The two wing halves of a small toy airplane each hold a carbon rod, 2 mm in diameter. The buyer pushes both rods into this part by hand, without glue, and the wing is one.

- Datum: centre plane of the airplane, on the rods' level. Each rod ends 1.3 mm from that plane.
- Outward, each rod rises 3.25° and sweeps back 3.7°. These angles set how the airplane flies, and nobody adjusts them later.
- Bending across the joint in a hard pull-out: 0.39 N m, tips upward.
- The part lies in pockets open to the underside of the foam wing roots. The roots' top surface is 4.3 mm above the rods' axes, and some foam must remain there.
- The roots rest on the fuselage's rims, which begin 14 mm from the centre plane. There the part may reach 2.3 mm below the datum, in notches that run from 1.9 mm ahead of the rods' ends to 3.9 mm behind them.
- It must not turn about the rods.
- It needn't grip the rods: on the airplane, a clip with blades through both roots keeps the halves together.
- Tools at the factory take two side slides at most.
- 100,000 a year, used outdoors.

Bending sets the material: glass-filled nylon, PA6-GF30. Each arm is 4.4 mm wide with a round top and a 2.6 mm deep keel, 4.8 mm high in all. At the end of a bore the section modulus is about 11 mm³, so 390 N mm gives 35 MPa. Where the arms reach the fuselage's rims they have risen by 0.7 mm, and the keel clears the floor of the notches by 0.4 mm.

The bores slant two ways at once, and moulding them would take two long angled core pins. Instead the blank is moulded solid, and both bores are drilled in a jig, which fixes dihedral and sweep for every airplane. They are 2.05 mm wide for a sliding fit and 17 mm deep, and leave 2.6 mm of solid plastic between the rod ends. Countersunk mouths guide the rods in.

A flat tab, 2 mm thick, reaches 5.5 mm forward from the rods' line under both wing roots. The foam above it stops the joiner from turning tab up. Below the tab the pocket is open, but the two bores are 9.8° out of line with each other: with both rods in, their play lets the joiner turn only about 2° that way.

The part in build123d (millimetres):

```python
"""Wing joiner. Its two bores, drilled in a jig, set the dihedral and the sweep of the rods.

x runs along the right wing, y toward the nose and z up. The origin lies on the centre plane at the wing root's leading edge,
10 mm ahead of the rods' ends and 3.1 mm below them.
"""

import math
from build123d import *

FOAM_DRAFT = 1.5
WING_Y, WING_Z = -2, 12
DIHEDRAL, INCIDENCE = 3.5, 2
SPAR_FROM = 1.5
SPAR_Y = -10
SPAR_Z = 3
SPAR_SWEEP = 3.7
SPAR_DIP = 0.25
JOINER_HALF, JOINER_KEEL, JOINER_GRIP, JOINER_BORE, JOINER_MOUTH = 2.2, 2.6, 17, 2.05, 2.6  # both rods plug into it; it bears 1.4 N m, a little more than they do
JOINER_KEY_HALF = 4
JOINER_KEY_FRONT = 5.5
JOINER_KEY_THICK = 2
WING_ROOT = Pos(0, WING_Y, WING_Z) * Rot(INCIDENCE, 0, 0)
DIHEDRALS = {side: Rot(0, -side * DIHEDRAL, 0) for side in (1, -1)}
WINGS = {side: WING_ROOT * turn for side, turn in DIHEDRALS.items()}


def slope(degrees):
    return math.tan(math.radians(degrees))


def oblong(half, rear, front, z, radius=0, x=0):
    """A level rectangle."""
    with BuildSketch(Plane.XY.offset(z)) as sketch:
        with Locations((x, (rear + front) / 2)):
            RectangleRounded(2 * half, front - rear, radius) if radius else Rectangle(2 * half, front - rear)
    return sketch.sketch


def drafted(half, rear, front, z, to, draft, radius=0, x=0):
    """A block with that outline at z, which widens by the draft on its way to the other height."""
    more = abs(to - z) * slope(draft)
    return Solid.make_loft([oblong(half + m, rear - m, front + m, h, radius and radius + m, x).wire() for m, h in ((0, z), (more, to))], ruled=True)


def arch(half, top, depth):
    """An upright section with a round top, which flares on its way down."""
    flare = depth * slope(FOAM_DRAFT)
    with BuildSketch() as sketch:
        with BuildLine():
            ThreePointArc((half, top - half), (0, top), (-half, top - half))
            Polyline((-half, top - half), (-half - flare, top - half - depth), (half + flare, top - half - depth), (half, top - half))
        make_face()
    return sketch.sketch


def spar_line(side=1):
    """The spar's root end on the wing, with x along the rod."""
    return Pos(side * SPAR_FROM, SPAR_Y, SPAR_Z) * Rot(0, 0, 90 - side * (90 + SPAR_SWEEP)) * Rot(0, SPAR_DIP, 0)


def joiner_arm(play=0, deeper=0):
    """The joiner's right half with its tab, along x from the rod's end; larger and deeper, it is its pocket in the wing."""
    with BuildPart() as arm:
        extrude(Plane.YZ.offset(-JOINER_KEY_HALF - 1).location * arch(JOINER_HALF + play, JOINER_HALF + play, JOINER_KEEL + deeper), JOINER_KEY_HALF + 1 + JOINER_GRIP + 6 * play)
        add(drafted(JOINER_KEY_HALF + 4 * play, 0, JOINER_KEY_FRONT + 4 * play, JOINER_KEY_THICK - JOINER_KEEL + play, -JOINER_KEEL - deeper, FOAM_DRAFT, 1))
    return arm.part


def joiner_axis(side=1):
    """A rod's end in the joiner, with x along the rod."""
    return DIHEDRALS[side] * spar_line(side)


def joiner_blank():
    with BuildPart() as blank:
        add(joiner_axis() * joiner_arm())
        split(bisect_by=Plane.YZ)
        mirror(about=Plane.YZ)
    return blank.part


def joiner_mouth(side):
    """The mouth of a bore, with z out along the rod."""
    return joiner_axis(side) * Pos(JOINER_GRIP, 0, 0) * Rot(0, 90, 0)


with BuildPart() as joiner:
    add(joiner_blank())
    with Locations(*[joiner_mouth(side) for side in WINGS]):
        CounterSinkHole(JOINER_BORE / 2, JOINER_MOUTH / 2, JOINER_GRIP, 90)

result = joiner.part
```
